- Rotor shaft of a 1 kW servomotor: carries the rotor, a brake hub and the encoder's magnet.
- Datum: flange face, z rearward.
- Output: 19 h6 from z −35, 6 P9 keyway for a 22 key, M5 end thread.
- Seal lip for 20 mm near z −1.
- Bearings: 20 × 42 × 12 at z 5 to 17; 15 × 35 × 11 at z 113.5 to 124.5, which locates the shaft with a 15 × 1 circlip.
- Rotor core and end plates: bore 22, z 19.1 to 67.9, pressed on.
- Brake hub: bore 19, z 75.35 to 87.35, key 5 × 5 × 10.
- Brake parts that don't turn, with a 21 bore, from z 88.
- Magnet holder: face at z 127, pilot 7.97 × 3, M3 screw.
- Loads: 392 N sideways at z −33, 147 N axial, 11.13 N m, 6000 rpm; about 110 °C.
- 30 000 a year.

A lip runs on this shaft at 6000 rpm, so it needs a hard track. I turn it from hardened and tempered 42CrMo4, harden the track further and grind the journals between centres. In a plain 90° countersink a 60° centre bears on an edge and can't hold the journals true. So the M5 hole has a 60° countersink 8 mm wide at the face, and the 8 mm bore at the tail has one 9 mm wide. The tail takes a centre with its point cut off where it is 6 mm across, which reaches 2.6 mm deep. The bore ends at 3.5 mm, where a full point would still be 5 mm thick and land on the M3 hole's edge before it reached the countersink.

The largest diameter is a 25 mm collar in front of the rotor. From there the steps fall toward both ends, so each piece slides on from its own end: 22, 19 and 15 mm to the rear, 20 and 19 mm to the front. The rotor seat is knurled to 22.08 mm to grip the core.

Strength isn't the limit. Under the middle of the front bearing, where bending is highest, the side load gives 392 × 44/(π × 20³/32) = 22 MPa.

The rear inner ring sits between an 18.6 mm shoulder and the circlip's groove. Both keyways face the same way, so one clamping mills them. An 8 mm bore, 3.5 mm deep, centres the magnet holder, with the M3 thread below it.

The part in CadQuery (millimetres):

```python
"""Shaft. Origin in the plane of the flange face; both keyways open toward +x."""

import cadquery as cq

m3_drill = 2.5
m5_drill = 4.2
lead_in = 0.5
front_bearing = (20, 42, 12)
front_bearing_at = 5
front_boss_at = front_bearing_at + front_bearing[2]
sheet_t, sheets, stack_at = 0.5, 90, 21
stack = sheet_t * sheets
stack_end_at = stack_at + stack
plate_t = 1.9
shaft_d, shaft_out, shoulder_at = 19, 35, -4.2
undercut_at, undercut_depth = (-7, -5.9, -5.4), 0.3
key_w = 6
keyway_l = 26
keyway_depth = 3.5
key_fit = 0.03  # both keyways are P9
end_thread, end_thread_l, end_hole_l = 5, 15, 18
collar_d, seat_d, knurl_fit, hub_seat_d, tail_d = 25, 22, 0.08, 19, 18.6
journal_fit, rear_journal_fit, hub_fit = 0.01, 0.005, 0.02  # both journals are k5, which leaves the bearings their inner clearance
rear_bearing = (15, 35, 11)  # 6202
clip_groove_d = 14.3
clip_groove_w = 1.1
shaft_end_at, tail_bore_d, tail_bore_l = 127, 8, 3.5
end_centre_d, tail_centre_d = 8, 9  # the journals are ground between centres; the tail's has its point cut off at 6
wall_at = 113.5
rear_bearing_at = wall_at
short_thread, short_hole = 7.5, 9
body_h = 22
brake_gap = 0.15
armature_t = 3.2
hub_l = 12
hub_key, hub_key_l, hub_key_depth, hub_gap = 5, 10, 3, 0.8
body_at = wall_at - body_h
armature_at = body_at - brake_gap - armature_t
hub_at = armature_at - hub_gap - hub_l


def turned(points):
    """A half section through (radius, z), revolved about z."""
    return cq.Workplane("XZ").polyline(points).close().revolve(360, (0, 0, 0), (0, 1, 0))


seat_at = stack_at - plate_t
knurl_end_at = stack_end_at + plate_t + 1
hub_end_at = hub_at + hub_l
clip_at = rear_bearing_at + rear_bearing[2]


def shaft_profile():
    """The shaft's outside from tip to tail, as (radius, station)."""
    c, front, rear = lead_in, (front_bearing[0] + journal_fit) / 2, (rear_bearing[0] + rear_journal_fit) / 2
    seat, hub = (seat_d + knurl_fit) / 2, (hub_seat_d + hub_fit) / 2
    undercut = [(shaft_d / 2 - depth, station) for depth, station in zip((0, undercut_depth, undercut_depth), undercut_at)]
    return [(shaft_d / 2 - c, -shaft_out), (shaft_d / 2, c - shaft_out), *undercut, (front, shoulder_at),
            (front, front_boss_at), (collar_d / 2 - c, front_boss_at), (collar_d / 2, front_boss_at + c), (collar_d / 2, seat_at),
            (seat, seat_at), (seat, knurl_end_at), (seat_d / 2 - 0.2, knurl_end_at + 1), (seat_d / 2 - 0.2, hub_at),
            (hub, hub_at), (hub, hub_end_at), (tail_d / 2, hub_end_at + 1), (tail_d / 2, rear_bearing_at),
            (rear, rear_bearing_at), (rear, shaft_end_at - c), (rear - c, shaft_end_at)]


shaft = turned([(0, -shaft_out), *shaft_profile(), (0, shaft_end_at)])

clip_groove = (
    cq.Workplane("XY", origin=(0, 0, clip_at))
    .circle(rear_bearing[0])
    .circle(clip_groove_d / 2)
    .extrude(clip_groove_w)
)
keyway = (
    cq.Workplane("YZ", origin=(shaft_d / 2 - keyway_depth, 0, -shaft_out))
    .slot2D(2 * keyway_l, key_w - key_fit, 90)
    .extrude(key_w)
)
hub_keyway = (
    cq.Workplane("YZ", origin=(hub_seat_d / 2 - hub_key_depth, 0, hub_at + hub_l / 2))
    .slot2D(hub_key_l, hub_key - key_fit, 90)
    .extrude(hub_key)
)
shaft = shaft.cut(clip_groove).cut(keyway).cut(hub_keyway)

# the tip's thread, with a 60 degree centre
shaft = (
    shaft.faces("<Z").workplane(origin=(0, 0, -shaft_out))
    .hole(m5_drill, end_hole_l)
    .faces("<Z").workplane(origin=(0, 0, -shaft_out))
    .cskHole(end_thread, end_centre_d, 60, end_thread_l)
)

# the tail's 60 degree centre, bore, thread and drilled hole
tail_centre_l = (tail_centre_d - tail_bore_d) / 2 * 3 ** 0.5
tail_hole = turned([
    (0, shaft_end_at),
    (tail_centre_d / 2, shaft_end_at),
    (tail_bore_d / 2, shaft_end_at - tail_centre_l),
    (tail_bore_d / 2, shaft_end_at - tail_bore_l),
    (3 / 2, shaft_end_at - tail_bore_l),
    (3 / 2, shaft_end_at - tail_bore_l - short_thread),
    (m3_drill / 2, shaft_end_at - tail_bore_l - short_thread),
    (m3_drill / 2, shaft_end_at - tail_bore_l - short_hole),
    (0, shaft_end_at - tail_bore_l - short_hole),
])

result = shaft.cut(tail_hole)
```
